One shaft carries a servo motor's rotor, brake and encoder drive. Positions run rearward from the shoulder behind the output end.
- Output, -50 to 0: 24 k6, key 8 x 7 x 40, M8 centre thread. 650 N sideways at -25, 125 N along the shaft, 26 Nm peak.
- Front bearing: bore 30, from 12 to 25, located both ways. Rear bearing: bore 20, from 160 to 174, held by a circlip behind.
- Brake: fixed body with a 38 bore, 27 to 53; pressed hub, bore 37, 55 to 69.5, with a 0.5 shim behind it. Both go on from the front.
- Rotor core: bore 34, 80 to 146, on a 4 x 4 x 63 key, with a 3 mm disc at each end; goes on from the rear.
- Encoder coupling: a tongue 4 wide, 18 across, from 178 to 182.
- 12,000 a year.

Parts arrive from both ends, so the shaft is thickest in the middle: a 42 mm collar from 70 to 77. In front it steps down through 37, 34.6 and 30 to 24, behind it through 34, 26 and 20 to 18. Every part slides freely until it meets its own diameter, and the collar stops both the brake's shim and the first rotor disc. The 34.6 neck runs 1.7 mm clear inside the fixed brake body.

It is turned from C45 bar from both ends, with keyways and tongue milled and the seats ground. The weakest loaded section is the inner end of the output keyway. Counting only the 20 mm round left beside it, 13 Nm of bending and 26 Nm of torque make 33 MPa combined, far below yield.

The front bearing sits between the step at 25 and a circlip groove. An undercut 0.3 mm deep at the output shoulder gives the grinding wheel its run-out. The hub seat has another, from 68 to 70 and equally deep. Without it the wheel would leave a radius in the corner at 70, and the shim, with only 0.08 mm of room a side, would ride up on it: a radius of 0.3 mm would hold it 0.1 mm off the collar and shift the brake's gap by as much. Over the undercut the shim has 0.38 mm a side, which clears a corner radius of 0.3 mm at most, and the hub keeps 13 of its 14.5 mm on the seat. At 25, 77 and 160 a corner radius of up to 0.3 mm may stay, as the bearings and the disc are chamfered. Hub and core seats are 0.04 mm over size for the press fits.

The model, in build123d:

```python
"""Shaft."""

import math
from build123d import *

FRONT_LENGTH = 56
RING_LENGTH = 22
HOUSING_LENGTH = 70
RING_AT = FRONT_LENGTH
HOUSING_AT = RING_AT + RING_LENGTH
STACK_MIDDLE = HOUSING_AT + HOUSING_LENGTH / 2
LEAD_IN = 0.5
PRESS = 0.04
K6_OVER = 0.01
TAP_DRILL = {3: 2.5, 4: 3.3, 5: 4.2, 8: 6.8}
SHAFT_END_D, SHAFT_END, END_TAPPED, END_DRILLED, END_SINK_D = 24, 50, 19, 25, 12.2
END_RELIEF_D, END_RELIEF_DEEP = 8.4, 6
UNDERCUT_WIDE, UNDERCUT_DEEP, UNDERCUT_RAMP = 2.5, 0.3, 1.1  # DIN 509 E
KEY_WIDE = 8
KEY_LENGTH = 40
KEYWAY_DEEP = 4
KEYWAY_TIGHT = 0.03  # P9
FRONT_BEARING, FRONT_BEARING_AT = (30, 55, 13), 12  # 6006
REAR_BEARING, REAR_BEARING_AT = (20, 47, 14), 160  # 6204
FRONT_CLIP, REAR_CLIP = (28.6, 1.5), (19, 1.2)  # DIN 471: groove diameter, thickness
FRONT_SHOULDER_AT = FRONT_BEARING_AT + FRONT_BEARING[2]
REAR_CLIP_AT = REAR_BEARING_AT + REAR_BEARING[2]
BRAKE_NECK_D, HUB_SEAT_D, HUB_SEAT_AT, COLLAR_D, COLLAR_AT = 34.6, 37, 54, 42, 70
HUB_UNDERCUT_WIDE = 2  # corner radius 0.3 at most, so that the brake's shim lies flat on the collar
CORE_SEAT_D, CORE_SEAT_TO, REAR_NECK_D, STUB_AT, TAIL_CENTRE_D = 34, 152, 26, 177.5, 3
TONGUE_D, TONGUE_AT, TONGUE_WIDE, TONGUE_HIGH = 18, 178, 4, 4
MAGNET_ROWS = 3
PACK_LENGTH = 22
DISC_THICK = 3
CORE_KEY = (4, 4, 63)
CORE_KEYWAY_DEEP = 2.5
CORE_LENGTH = MAGNET_ROWS * PACK_LENGTH
CORE_AT = STACK_MIDDLE - CORE_LENGTH / 2


def lean(length, degrees):
    return length * math.tan(math.radians(degrees))


def lathe_section(*points):
    """Half a section, as (radius, z), to revolve about z."""
    with BuildSketch(Plane.XZ) as section:
        Polygon(*points, align=None)
    return section.sketch


def annulus(outside, inside, z=0):
    with BuildSketch(Plane.XY.offset(z)) as face:
        Circle(outside / 2)
        Circle(inside / 2, mode=Mode.SUBTRACT)
    return face.sketch


def discs(diameter, z=0, spots=((0, 0),), plane=Plane.XY):
    with BuildSketch(plane.offset(z)) as faces:
        with Locations(*spots):
            Circle(diameter / 2)
    return faces.sketch


def blind_hole(diameter, deep, drill, drilled):
    """A tapped or reamed hole over its deeper drilling, from z = 0 downward."""
    with BuildPart() as hole:
        revolve(lathe_section((0, 0), (diameter / 2, 0), (diameter / 2, -deep), (drill / 2, -deep), (drill / 2, -drilled), (0, -drilled - lean(drill / 2, 20))), Axis.Z)
    return hole.part


def shaft_steps():
    """Diameter of each step of the shaft, and the stations between which it lies."""
    steps = [(SHAFT_END_D + K6_OVER, -SHAFT_END), (FRONT_BEARING[0] + K6_OVER, 0), (BRAKE_NECK_D, FRONT_SHOULDER_AT), (HUB_SEAT_D + PRESS, HUB_SEAT_AT), (COLLAR_D, COLLAR_AT),
             (CORE_SEAT_D + PRESS, CORE_AT - DISC_THICK), (REAR_NECK_D, CORE_SEAT_TO), (REAR_BEARING[0] + K6_OVER, REAR_BEARING_AT), (TONGUE_D, STUB_AT)]
    ends = [start for _, start in steps[1:]] + [TONGUE_AT + TONGUE_HIGH]
    return [(diameter, start, end) for (diameter, start), end in zip(steps, ends)]


def undercut(diameter, shoulder, wide):
    """The relief between a ground seat and the shoulder behind it, as (radius, z)."""
    floor = diameter / 2 - UNDERCUT_DEEP
    return [(floor + 2 * UNDERCUT_DEEP, shoulder - wide - UNDERCUT_RAMP), (floor, shoulder - wide + UNDERCUT_RAMP), (floor, shoulder), (floor + 2 * UNDERCUT_DEEP, shoulder)]


outline = []
for diameter, start, end in shaft_steps():
    r = diameter / 2
    outline += [(r - LEAD_IN, start), (r, start + LEAD_IN)] if start <= COLLAR_AT else [(r, start)]
    outline += [(r, end - LEAD_IN), (r - LEAD_IN, end)] if start >= COLLAR_AT else [(r, end)]
with BuildPart() as shaft:
    revolve(lathe_section((0, -SHAFT_END), *outline, (0, TONGUE_AT + TONGUE_HIGH)), Axis.Z)
    revolve(lathe_section(*undercut(SHAFT_END_D, 0, UNDERCUT_WIDE)), Axis.Z, mode=Mode.SUBTRACT)
    revolve(lathe_section(*undercut(HUB_SEAT_D + PRESS, COLLAR_AT, HUB_UNDERCUT_WIDE)), Axis.Z, mode=Mode.SUBTRACT)
    extrude(annulus(COLLAR_D, FRONT_CLIP[0], FRONT_BEARING_AT), -FRONT_CLIP[1] - 0.1, mode=Mode.SUBTRACT)
    extrude(annulus(COLLAR_D, REAR_CLIP[0], REAR_CLIP_AT), REAR_CLIP[1] + 0.1, mode=Mode.SUBTRACT)
    with Locations(Location((0, 0, -SHAFT_END), (180, 0, 0))):
        add(blind_hole(8, END_TAPPED, TAP_DRILL[8], END_DRILLED), mode=Mode.SUBTRACT)
    extrude(discs(END_RELIEF_D, -SHAFT_END), END_RELIEF_DEEP, mode=Mode.SUBTRACT)
    extrude(discs(END_SINK_D, -SHAFT_END), END_RELIEF_DEEP, taper=30, mode=Mode.SUBTRACT)
    with Locations((0, 0, TONGUE_AT + TONGUE_HIGH)):
        Cone(0, TAIL_CENTRE_D / 2, lean(TAIL_CENTRE_D / 2, 60), align=(Align.CENTER, Align.CENTER, Align.MAX), mode=Mode.SUBTRACT)
    with BuildSketch(Plane((0, SHAFT_END_D / 2, -SHAFT_END / 2), x_dir=(0, 0, 1), z_dir=(0, 1, 0))):
        SlotOverall(KEY_LENGTH, KEY_WIDE - KEYWAY_TIGHT)
    extrude(amount=KEYWAY_DEEP, both=True, mode=Mode.SUBTRACT)
    with BuildSketch(Plane((0, CORE_SEAT_D / 2, STACK_MIDDLE), x_dir=(0, 0, 1), z_dir=(0, 1, 0))):
        SlotOverall(CORE_KEY[2], CORE_KEY[0] - KEYWAY_TIGHT)
    extrude(amount=CORE_KEYWAY_DEEP, both=True, mode=Mode.SUBTRACT)
    with BuildSketch(Plane.XY.offset(TONGUE_AT)):
        Circle(TONGUE_D)
        Rectangle(3 * TONGUE_D, TONGUE_WIDE, mode=Mode.SUBTRACT)
    extrude(amount=TONGUE_HIGH, mode=Mode.SUBTRACT)

result = shaft.part
```
